Datum: turning axis on the mounting face; x forward, z up.
- Job: fixed foot of a robot arm; houses the turning drive.
- Below: steel plate, four M10 on a 170 mm square, two Ø8 pins at (−60, ±94).
- Drive: reducer Ø142, underside at z 198, twelve M5 on Ø132; motor Ø118 hangs below. A Ø142 seal lies above.
- The turning column starts at z 240. Its zero is set with a key 3.175 mm wide, which drops into a groove 2 mm deep in each of the two rims, at x 0 on the +y side.
- Behind: connector box on a face at x −141, z 8 to 208, up to 176 wide, six M5. Cables pass through.
- On that face, inside the box: two stacked circuit boards on four M3 (z 132 and 180, y ±52), a cable tie bar on two M4 (z 84, y ±28), an M4 earth screw (z 45, y 45).
- End stop: foot 28 × 76 at x −119, underside z 205, two M8 at y ±26.
- Underneath: removable Ø188 plate, six M4 on Ø176, clear of the mounting face.
- Loads: 2,750 Nm tilting, 395 Nm about the axis.
- Indoor, splashes; 60 a year.

One hollow body has to join a round drive, a square foot and a flat rear face. At 60 a year a sand casting in A356 gives that shape with cheap patterns; the seats are then milled.

The drum is Ø204 outside with walls of about 6 mm. Inside, a 14 mm thick ledge at z 198 carries the reducer and its twelve threads, with a Ø120 passage for the motor. The Ø142 bore above it centres the reducer and takes the seal. The top ends at z 238, 2 mm below the column.

The arm turns, so tilting can come across the diagonal of the bolt square, where it loads one M10 bolt with 2,750 / (0.17 × √2) = 11.4 kN. Tightened to 49 Nm, a class 8.8 bolt clamps with about 29.6 kN, so the joint stays closed. Between the Ø20 washer and the Ø11 hole lie 219 mm² of aluminium: the preload alone puts 135 MPa on them, and with a third of the tilting load on top it is 152 MPa. The casting must therefore be heat-treated to T6, which yields at 165 MPa or more. The bolt seats are milled 18 mm above the mounting face.

The stop takes 395 / 0.119 = 3.3 kN. A shallow pocket keys its foot, so the screws need not carry this in shear. The metal under it is 16 mm thick for the M8 threads. A recess 7.5 mm deep keeps the bottom plate clear of the mounting face.

The model, in build123d:

```python
"""Base."""

import math
from collections import namedtuple
from functools import cache
from build123d import *

MASTER_KEY = 3.175
MASTER_DEEP = 2
STOCK = 3
WIDE_STOCK = 6
WALL = 6
DRAFT = 2
LEAD = 0.5
QUARTER = 6.35  # 1/4-20 UNC, the camera thread of ISO 1222
PITCH = {3: 0.5, 4: 0.7, 5: 0.8, 6: 1, QUARTER: 1.27, 8: 1.25, 10: 1.5, 20: 2.5}
CLEAR = {3: 3.4, 4: 4.5, 5: 5.5, 6: 6.6, QUARTER: 6.8, 8: 9, 10: 11}
UP = Rot(0, 0, 0)
DOWN = Rot(180, 0, 0)
BEHIND = Rot(0, -90, 0)
NEAR = Rot(90, 0, 0)
FAR = Rot(-90, 0, 0)
Facing = namedtuple("Facing", "name z x0 x1 y0 y1 stock shoulder", defaults=(7, False))  # a shoulder stands at x0
Seat = namedtuple("Seat", "name d top floor lead at", defaults=(0, (0, 0)))
Holes = namedtuple("Holes", "name points z d depth kind through", defaults=("drill", False))  # kind: drill, flat, tap or ream
Slot = namedtuple("Slot", "name runs width top floor")


def ring(pcd, count, start=0.5):
    """Points on a pitch circle; the first lies start pitches from +x."""
    return [(pcd / 2 * math.cos(a := math.tau * (k + start) / count), pcd / 2 * math.sin(a)) for k in range(count)]


def corners(x, y):
    return [(x, y), (-x, y), (-x, -y), (x, -y)]


def shifted(points, x, y=0):
    return [(u + x, v + y) for u, v in points]


def flipped(points):
    """The same points as seen from the DOWN side."""
    return [(x, -y) for x, y in points]


class Screws(namedtuple("Screws", "pcd count m")):
    @property
    def points(self):
        return ring(self.pcd, self.count)

    def master(self, turn=0):
        """A point on the screws' circle, turn degrees from +x."""
        return ring(self.pcd, 1, turn / 360)


class Reducer(namedtuple("Reducer", "size od drum nose flange fixed out pin shaft oring")):
    """A strain wave unit along z: output face at 0, output drum to nose, fixed flange behind it."""

    @property
    def long(self):
        return self.nose + self.flange

    @property
    def dowel(self):
        return [(self.out.pcd / 2, 0)]


SIZE32 = Reducer(32, 142, 120, 22, 24, Screws(132, 12, 5), Screws(68, 8, 8), 6, 30, (46, 2))


class Hollow(namedtuple("Hollow", "unit can stator stack rotor seat bore bearing brake_d brake resolver flats tail_d ties tails tube bush lead_hole circlip")):
    """A built-in hollow motor along z, from the back of its reducer."""

    @property
    def wall(self):
        return STATOR_AT + self.stack + 1

    @property
    def bearing_at(self):
        return self.wall + 3

    @property
    def back(self):
        return self.bearing_at + self.bearing[2] + 1

    @property
    def long(self):
        return self.back + self.brake + self.resolver

    @property
    def leads(self):
        return (self.brake_d + self.lead_hole) / 2 + 0.5


Circlip = namedtuple("Circlip", "groove wide thick")  # grooves to DIN 472
STATOR_AT = 3
LARGE = Hollow(SIZE32, 118, 100, 30, 58, 40, 24, (30, 42, 7), 80, 16, 11, 28, 27, Screws(109, 4, 4), Screws(70, 4, 4), (22, 1), (30, 35), 8, Circlip(44.5, 1.85, 1.75))
TIE_SPAN = 56
TIE_HOLES = [(0, TIE_SPAN / 2), (0, -TIE_SPAN / 2)]
BASE_R, BASE_TOP, BASE_SEAM, BASE_FOOT, BASE_LUG, BASE_BLEND = 102, 238, 226, 104, 18, 8
BASE_BOLTS, BASE_PINS = corners(85, 85), [(-60, 94), (-60, -94)]
BASE_PIN = 8
A1_FACE = 244
A1_LEDGE = A1_FACE - SIZE32.long
BOTTOM_D, BOTTOM_OPENING, BOTTOM_SUNK, BOTTOM_SCREWS = 188, 164, 7.5, Screws(176, 6, 4)
BOX_FACE = 141
BOX = [(208, 68), (97, 88), (8, 62)]  # height and half width at each corner of the connector box
BOX_SCREWS = [(z, s * y) for z, y in ((197, 59), (97, 77), (19, 54)) for s in (1, -1)]
BOX_WINDOW, BOX_TIE = (26, 100, 22), 84  # from, to, half width
BOARD = (56, 112)
BOARD_AT = 156
BOARD_HOLES = corners(BOARD[0] / 2 - 4, BOARD[1] / 2 - 4)
EARTH_STUD = (45, 45)
STOP_BLOCK = (28, 76, 54)
STOP_AT = -119
STOP_SEAT = 205
STOP_BOSS = 16
STOP_HOLES = [(0, 26), (0, -26)]


def broken(points):
    """A profile of (r, z) in which (r, z, c) is a corner with a chamfer c."""
    out = []
    for before, (r, z, *c), after in zip(points[-1:] + points, points, points[1:] + points[:1]):
        out += [(r + (p[0] - r) * (f := c[0] / math.dist(p[:2], (r, z))), z + (p[1] - z) * f) for p in (before, after)] if c else [(r, z)]
    return out


def turned(points, mode=Mode.ADD):
    """Revolves a profile about z in the open part."""
    with BuildSketch(Plane.XZ) as half:
        Polygon(*broken(points), align=None)
    revolve(half.sketch, Axis.Z, mode=mode)


def spun(points):
    return Solid.revolve(Face(Wire.make_polygon([(r, 0, z) for r, z in broken(points)])), 360, Axis.Z)


def band(bore, d, z0, z1, edge=0):
    """The profile of a ring, or of a disc if the bore is 0."""
    c = (edge,) if edge else ()
    return [(bore / 2, z0), (d / 2, z0, *c), (d / 2, z1, *c), (bore / 2, z1)]


def outline(points, radius=0):
    face = Face(Wire.make_polygon(points))
    face = face if face.normal_at().Z > 0 else Face(Wire.make_polygon(points[::-1]))
    return face.fillet_2d(radius, face.vertices()) if radius else face


def oblong(x0, x1, y0, y1):
    return [(x0, y0), (x1, y0), (x1, y1), (x0, y1)]


def prism(points, z0, z1, radius=0):
    return Solid.extrude(Pos(0, 0, z0) * outline(points, radius), (0, 0, z1 - z0))


def block(x0, x1, y0, y1, z0, z1, radius=0, mode=Mode.ADD):
    """Extrudes a rectangle along z in the open part."""
    extrude(Pos(0, 0, z0) * outline(oblong(x0, x1, y0, y1), radius), z1 - z0, dir=(0, 0, 1), mode=mode)


def inset(points, by):
    """A polygon with each side moved inward."""
    turn = math.copysign(1, sum(a[0] * b[1] - a[1] * b[0] for a, b in zip(points, points[1:] + points[:1])))
    out = []
    for a, b, c in zip(points[-1:] + points, points, points[1:] + points[:1]):
        m, n = (Vector(0, 0, turn).cross(Vector(q) - Vector(p)).normalized() for p, q in ((a, b), (b, c)))
        out.append(tuple(Vector(b) + (m + n) * (by / (1 + m.dot(n))))[:2])
    return out


def drafted(points, z0, z1, radius=0):
    """A prism that narrows away from the parting at z = 0."""
    levels = [z0, 0, z1] if z0 * z1 < 0 else [z0, z1]
    widest, slope = min(map(abs, levels)), math.tan(math.radians(DRAFT))
    return Solid.make_loft([Pos(0, 0, z) * outline(inset(points, (abs(z) - widest) * slope), radius).outer_wire() for z in levels], ruled=True)


def hole_tool(holes):
    r, z, point = holes.d / 2, holes.z, math.tan(math.radians(31))
    if holes.through or holes.kind == "flat":
        return spun(band(0, holes.d, z - holes.depth, z))
    if holes.kind == "drill":
        return spun([(0, z), (r, z), (r, z - holes.depth), (0, z - holes.depth - r * point)])
    d, deep = pilot(holes)
    return spun([(0, z), (r, z), (r, z - holes.depth), (d / 2, z - holes.depth), (d / 2, z - deep), (0, z - deep - d / 2 * point)])


def pilot(holes):
    """Diameter and depth of the drill that goes before a tap or reamer."""
    if holes.kind == "tap":
        return round(holes.d - PITCH[holes.d] + 0.001, 1), holes.depth + 2 * PITCH[holes.d]
    return (holes.d - 0.2, holes.depth + 1) if holes.kind == "ream" else (holes.d, holes.depth)


def machine(cuts, side=UP):
    """Takes faces, seats, slots and holes off one side of the open part."""
    for cut in cuts:
        if isinstance(cut, Facing):
            tools = [prism(oblong(*cut[2:6]), cut.z, cut.z + cut.stock)]
        elif isinstance(cut, Seat):
            r = cut.d / 2
            mouth = [(r, cut.top - cut.lead), (r + cut.lead, cut.top)] if cut.lead else [(r, cut.top)]
            tools = [Pos(*cut.at) * spun([(0, cut.floor), (r, cut.floor), *mouth, (0, cut.top)])]
        elif isinstance(cut, Slot):
            with BuildSketch(Plane.XY.offset(cut.floor)) as slots:
                for a, b in cut.runs:
                    SlotCenterPoint((Vector(a) + Vector(b)) / 2, b, cut.width)
            tools = [Solid.extrude(face, (0, 0, cut.top - cut.floor)) for face in slots.sketch.faces()]
        else:
            tools = [Pos(*p) * hole_tool(cut) for p in cut.points]
        add([side * tool for tool in tools], mode=Mode.SUBTRACT)


def machine_sides(sides):
    for side, cuts in sides.values():
        machine(cuts, side)


def tapped(name, screws, z, depth, through=False):
    return Holes(name, screws.points, z, screws.m, depth, "tap", through)


def master_groove(start, end, top, deep=MASTER_DEEP):
    return Slot("mastering groove", [(start, end)], MASTER_KEY, top, top - deep)


Casting = namedtuple("Casting", "skin rooms prints")  # the outer body, the cores inside it, and the cores that reach out of it


def pour(casting):
    add(casting.skin)
    for core in (*casting.rooms, *casting.prints):
        add(core, mode=Mode.SUBTRACT)


def cored(d):
    return d - 2 * STOCK


def box_outline(crown=0):
    """The connector box as seen from behind; crown raises a ridge at the parting."""
    top, bottom = ([(BOX[0][0] + crown, 0)], [(BOX[-1][0] - crown, 0)]) if crown else ([], [])
    return [*top, *BOX, *bottom, *flipped(BOX[::-1])]


LUG_CUTTER = 9.525
LUG_RUNS = [((s * 74.5, BASE_LUG + LUG_CUTTER / 2), (s * 112, BASE_LUG + LUG_CUTTER / 2)) for s in (1, -1)]
POCKET_CUTTER = 19.05
STOP_POCKET = shifted(corners(*((size + 0.2 - POCKET_CUTTER) / 2 for size in STOP_BLOCK[:2])), STOP_AT)
PIN_MOUTHS = [Seat("pin hole", BASE_PIN + 0.02, 0, -2, 1, at) for at in BASE_PINS]
BASE_SIDES = {
    "bottom": (DOWN, [Facing("mounting face", 0, -106, 106, -106, 106),
                      Seat("bottom plate recess", BOTTOM_D + 1, 0, -BOTTOM_SUNK, LEAD),
                      tapped("bottom plate screws", BOTTOM_SCREWS, -BOTTOM_SUNK, 7),
                      Holes("base bolts", BASE_BOLTS, 0, CLEAR[10], 22, through=True),
                      Holes("base pins", BASE_PINS, 0, BASE_PIN + 0.02, 22, "ream", True), *PIN_MOUTHS]),
    "top": (UP, [Facing("top face", BASE_TOP, -104, 104, -104, 104),
                 Seat("reducer seat", SIZE32.od, BASE_TOP, A1_LEDGE, 1),
                 Seat("motor passage", LARGE.can + 2, A1_LEDGE, A1_LEDGE - 15),
                 Slot("stop block pocket", list(zip(STOP_POCKET, STOP_POCKET[1:] + STOP_POCKET[:1])), POCKET_CUTTER, STOP_SEAT + 6, STOP_SEAT),
                 master_groove((0, BASE_R - 10), (0, BASE_R + 5), BASE_TOP),
                 tapped("reducer screws", SIZE32.fixed, A1_LEDGE, 14, True),
                 Holes("stop block screws", shifted(STOP_HOLES, STOP_AT), STOP_SEAT, 8, STOP_BOSS, "tap", True)]),
    "rear": (BEHIND, [Facing("box face", BOX_FACE, 4, 212, -90, 90),
                      Holes("box screws", BOX_SCREWS, BOX_FACE, 5, 11, "tap"),
                      Holes("board spacers", shifted(BOARD_HOLES, BOARD_AT), BOX_FACE, 3, 8, "tap", True),
                      Holes("tie bar and earth screws", [*shifted(TIE_HOLES, BOX_TIE), EARTH_STUD], BOX_FACE, 4, 8, "tap", True)]),
    "near": (NEAR, [Slot("bolt seats", LUG_RUNS, LUG_CUTTER, BASE_FOOT + 1, 74.5)]),
    "far": (FAR, [Slot("bolt seats", [flipped(run) for run in LUG_RUNS], LUG_CUTTER, BASE_FOOT + 1, 74.5)]),
}


@cache
def base_casting():
    low, top, back, sleeve = -WIDE_STOCK, BASE_TOP + WIDE_STOCK, BOX_FACE + WIDE_STOCK, SIZE32.od / 2 + 7
    foot = [(-BASE_FOOT, 90, 20), (-90, 103, 20.5), (0, 105, 22.5), (90, 103, 20.5), (BASE_FOOT, 90, 20)]  # y, half length, height
    with BuildPart() as blend:
        turned(band(0, 2 * (BASE_R + BASE_BLEND), BASE_LUG, BASE_LUG + 1 + BASE_BLEND))
        with Locations((0, 0, BASE_LUG + 1.5 + BASE_BLEND)):
            Torus(BASE_R + BASE_BLEND + 0.5, BASE_BLEND, mode=Mode.SUBTRACT)
        extrude(outline(inset([(s * x, s * y) for s in (1, -1) for y, x, _ in foot], 0.5)), BASE_SEAM, mode=Mode.INTERSECT)
    with BuildPart() as skin:
        turned([(0, low), (BASE_R + 1, low), (BASE_R, BASE_SEAM - 1.5), (BASE_R - 1, BASE_SEAM), (BASE_R, BASE_SEAM + 1.5), (BASE_R, top), (0, top)])
        loft([NEAR * Pos(0, 0, y) * outline(oblong(-x, x, low - 2, high), 2) for y, x, high in foot], ruled=True)
        add(blend.part)
        extrude(BEHIND * Pos(0, 0, 40) * outline(box_outline(2), 5), back - 40)
    drum = spun([(0, low), (BOTTOM_OPENING / 2, low), (BOTTOM_OPENING / 2, 17, 2), (96, 24, 3), (95.5, 231, 4), (sleeve, 231, 4), (sleeve, A1_LEDGE - 14, 5), (57, A1_LEDGE - 14),
                 (57, A1_LEDGE + STOCK), (cored(SIZE32.od) / 2, A1_LEDGE + STOCK), (cored(SIZE32.od) / 2, top), (0, top)])
    with BuildPart() as room:
        extrude(BEHIND * Pos(0, 0, 60) * outline(inset(box_outline(), WALL), 12), BOX_FACE - 68)
        turned(band(0, 2 * BASE_R + 2, 0, top), Mode.SUBTRACT)
        block(-back, -90, -STOP_BLOCK[1] / 2 - 4, STOP_BLOCK[1] / 2 + 4, STOP_SEAT - STOP_BOSS, top, mode=Mode.SUBTRACT)
        add([BEHIND * Pos(*p) * spun(band(0, 15, BOX_FACE - 17, back, 2)) for p in BOX_SCREWS], mode=Mode.SUBTRACT)
        extrude(BEHIND * Pos(0, 0, 70) * outline(oblong(30, 165, -42, 42), 15), 45)
    window = BEHIND * prism(oblong(*BOX_WINDOW[:2], -BOX_WINDOW[2], BOX_WINDOW[2]), BOX_FACE - 12, back, 8)
    covers = [NEAR * drafted(oblong(*size), -half, half) for size, half in
              (((-125, 125, -33, -2), 120), ((-120, 120, BASE_TOP + 2, top + 27), 118), ((-back - 27, -BOX_FACE - 2, 2, 225), 104))]
    return Casting(skin.part, [drum, room.part, window], covers)


with BuildPart() as part:
    pour(base_casting())
    machine_sides(BASE_SIDES)

result = part.part
```
